Please design the end fitting that joins a brake pedal to the booster's push rod. The pedal, with its plain bush, is 10 mm wide where a 10 mm pin passes through it. The rod is 8 mm round steel, and its square-cut end lies 23 mm ahead of the pin's centre, on the same line. The fitting has to be fixed to that end for good.

Between the two, the pedal's front edge stands 12 mm ahead of the pin and slants back by 1 mm in 10 below it, and the pedal turns 25° about the pin as it is pressed. A rubber boot starts about 2 mm in front of the rod's end face, so keep everything behind that face. The worst push is 3.5 kN, when somebody stamps on the pedal. The joint sits in the footwell, and we build 100,000 cars a year with one in each.

A fork puts the pin in double shear and keeps the push on the rod's axis. It is a U stamped from 3.5 mm S355 strip, 20 mm wide, zinc plated, with its web butt-welded to the rod's end.

The inside gap is 11 mm, which leaves 0.5 mm each side of the pedal. The pin holes are 10.1 mm. The web's inner face stands 19.5 mm ahead of the pin, so the pedal's edge clears it by 7.5 mm at rest, and still by about 3 mm when the pedal has turned 25°, as the edge slants back below the pin.

The web is the most loaded place. Each leg carries 1.75 kN about 5.5 mm from its half of the rod's end, which gives some 240 MPa in a section of 20 by 3.5 mm, under the steel's 355. At the holes the pin bears with 3,500 / (2 × 3.5 × 10) = 50 MPa. The bends have a 2.8 mm inside radius, and the leg ends are rounded about the pin.

CAD program (CadQuery, mm):

```python
"""Clevis.

z = 0 is the web's face on the rod's end, and z runs back from there to the pin.
CLEVIS_Z and PIN_Y are the places of that face and of the pin along the rod, counted forward.
"""

import cadquery as cq

CLEVIS_Z = -65
PIN_Y = -88
PIN_D = 10
CLEVIS_T, CLEVIS_BEND, CLEVIS_GAP, CLEVIS_W, CLEVIS_HOLE = 3.5, 2.8, 11, 20, PIN_D + 0.1

outer, bend = CLEVIS_GAP / 2 + CLEVIS_T, CLEVIS_BEND + CLEVIS_T
pin_height = CLEVIS_Z - PIN_Y

gap = (
    cq.Workplane("XY")
    .box(CLEVIS_GAP, CLEVIS_W, pin_height + CLEVIS_W, centered=(True, True, False))
    .edges("|Y and <Z")
    .fillet(CLEVIS_BEND)
    .translate((0, 0, CLEVIS_T))
)

clevis = (
    cq.Workplane("YZ", origin=(-outer, 0, 0))
    .moveTo(-CLEVIS_W / 2, 0)
    .lineTo(CLEVIS_W / 2, 0)
    .lineTo(CLEVIS_W / 2, pin_height)
    .threePointArc((0, pin_height + CLEVIS_W / 2), (-CLEVIS_W / 2, pin_height))
    .close()
    .moveTo(0, pin_height)
    .circle(CLEVIS_HOLE / 2)
    .extrude(2 * outer)
    .edges("|Y and <Z")
    .fillet(bend)
    .cut(gap)
)

result = clevis
```
